Rental robots have their motors swapped between hires, and this part makes and releases the grip on the motor's 19 mm shaft. It closes a hub sleeve with four fingers, 21.97 mm outside, 1.47 mm thick and 13 mm long, rooted in a 32.5 mm shoulder. From the sleeve's free end, the motor's pilot begins 2.5 mm outward. A 3.2 mm hole in the sleeve lies 3.5 mm inward and may be used to keep the part from falling off. A 4 mm hexagon key can reach in from the side, about 14 mm off the axis and 5.5 mm inward. The grip must hold 8.5 N m in an emergency stop at up to 3,000 rpm. Fixed parts leave a 47 mm bore to turn in. The shop makes 1,500 a year.

One screw does the clamping, so the grip is released with one key in one place. An M5 screw lies across a 1.2 mm slit, 14.8 mm off the axis. At 7 N m it pulls about 7 kN. With that force on each side of the shaft and friction of 0.1, the grip is 2 × 0.1 × 7,000 × 0.0095 = 13 N m.

C45 is strong enough for the M5 thread. The collar, 39 mm outside and 14 mm long, is turned, drilled and tapped whole, and slit last so that the bore stays round while it is cut.

It presses on a 22 mm land, 7.5 mm long, near the fingers' tips. Behind that the bore opens to 23 mm and leaves their roots free to bend. A 19.4 mm lip stops against the sleeve's end. An M3 screw sunk in the rim reaches into the sleeve's hole and keeps the loose collar on.

The part in build123d (millimetres):

```python
"""Clamp collar. Origin on the axis, in the face toward the hub's shoulder; z points outward to the motor, and the sleeve's free end lies at z = 12.5."""

from math import cos, radians, sin
from build123d import *

EDGE = 0.5  # lead-in on turned edges
SMALL_EDGE = 0.3
CLEARANCE = {5: 5.5, 6: 6.6}
SCREW = 5
SCREW_SINK_D = 9
COLLAR_D = 39
COLLAR_L = 14
COLLAR_SLIT = 1.2
COLLAR_LIP, COLLAR_LIP_D = 1.5, 19.4
COLLAR_RELIEF_D, COLLAR_RELIEF_L = 23, 5  # leaves the roots of the sleeve's fingers free to bend
CLAMP_RADIUS = 14.8
CLAMP_SEAT = 6
BALANCE_D, BALANCE_DEPTH, BALANCE_ANGLES = 5.5, 10, (0, 35)
SLEEVE_D = 22
KEEPER = 3
KEEPER_SINK_D = 6
KEEPER_SEAT = 16
KEEPER_Z = 9


def steps(start, *rows):
    """Turned steps (diameter, from, to), from a start and rows of (diameter, to)."""
    ends = [start] + [to for _, to in rows]
    return [(d, ends[k], to) for k, (d, to) in enumerate(rows)]


COLLAR_OUTSIDE = steps(0, (COLLAR_D, COLLAR_L))
COLLAR_INSIDE = steps(0, (COLLAR_RELIEF_D, COLLAR_RELIEF_L), (SLEEVE_D, COLLAR_L - COLLAR_LIP), (COLLAR_LIP_D, COLLAR_L))


def polar(radius, angle):
    return (radius * cos(angle), radius * sin(angle))


def contour(rows, bore=False, edge=EDGE):
    """The corners (r, z) of turned steps, with a chamfer on each edge that stands out."""
    side, points = -1 if bore else 1, []
    for k, (d, start, end) in enumerate(rows):
        drops = [side * (d - rows[n][0]) / 2 if 0 <= n < len(rows) else d for n in (k - 1, k + 1)]
        size = edge if end - start > 2 * edge else SMALL_EDGE
        if end - start <= 2 * size:  # a low land stays square
            drops = [0, 0]
        points += [(d / 2 - side * size, start), (d / 2, start + size)] if drops[0] > size else [(d / 2, start)]
        points += [(d / 2, end - size), (d / 2 - side * size, end)] if drops[1] > size else [(d / 2, end)]
    return points


def half_section(outside, inside=None, grooves=()):
    """The sketch to revolve between an outer and an inner contour; grooves are (diameter, from, to, open toward +1 or -1)."""
    inside = inside or [(0, outside[0][1]), (0, outside[-1][1])]
    with BuildSketch(Plane.XZ, mode=Mode.PRIVATE) as half:
        Polygon(*outside, *reversed(inside), align=None)
        for d, start, end, side in grooves:
            with Locations((d / 2, start)):
                Rectangle(d / 4, end - start, align=(Align.MIN if side > 0 else Align.MAX, Align.MIN), mode=Mode.SUBTRACT)
    return half.sketch


def turned(outside, inside=None, grooves=(), edge=EDGE):
    return half_section(contour(outside, edge=edge), inside and contour(inside, True, edge), grooves)


def holes(plane, places, d, depth=None):
    with Locations(plane), Locations(*places):
        Hole(d / 2, depth)


def level(z):
    return Plane.XY.offset(z)


with BuildPart() as collar:
    revolve(turned(COLLAR_OUTSIDE, COLLAR_INSIDE), Axis.Z)
    holes(level(COLLAR_L), [polar(CLAMP_RADIUS, radians(a)) for a in BALANCE_ANGLES], BALANCE_D, BALANCE_DEPTH)
    with Locations(Plane((0, COLLAR_D / 2, KEEPER_Z), z_dir=(0, 1, 0))):
        CounterBoreHole(KEEPER / 2, KEEPER_SINK_D / 2, COLLAR_D / 2 - KEEPER_SEAT, COLLAR_D / 2)
    for start, d in ((-COLLAR_D / 2, SCREW), (0, CLEARANCE[SCREW]), (CLAMP_SEAT, SCREW_SINK_D)):
        with BuildSketch(Plane.XZ.offset(start)):
            with Locations((-CLAMP_RADIUS, COLLAR_L / 2)):
                Circle(d / 2)
        extrude(amount=COLLAR_D, mode=Mode.SUBTRACT)
    Box(COLLAR_D, COLLAR_SLIT, COLLAR_L, align=(Align.MAX, Align.CENTER, Align.MIN), mode=Mode.SUBTRACT)

result = collar.part
```
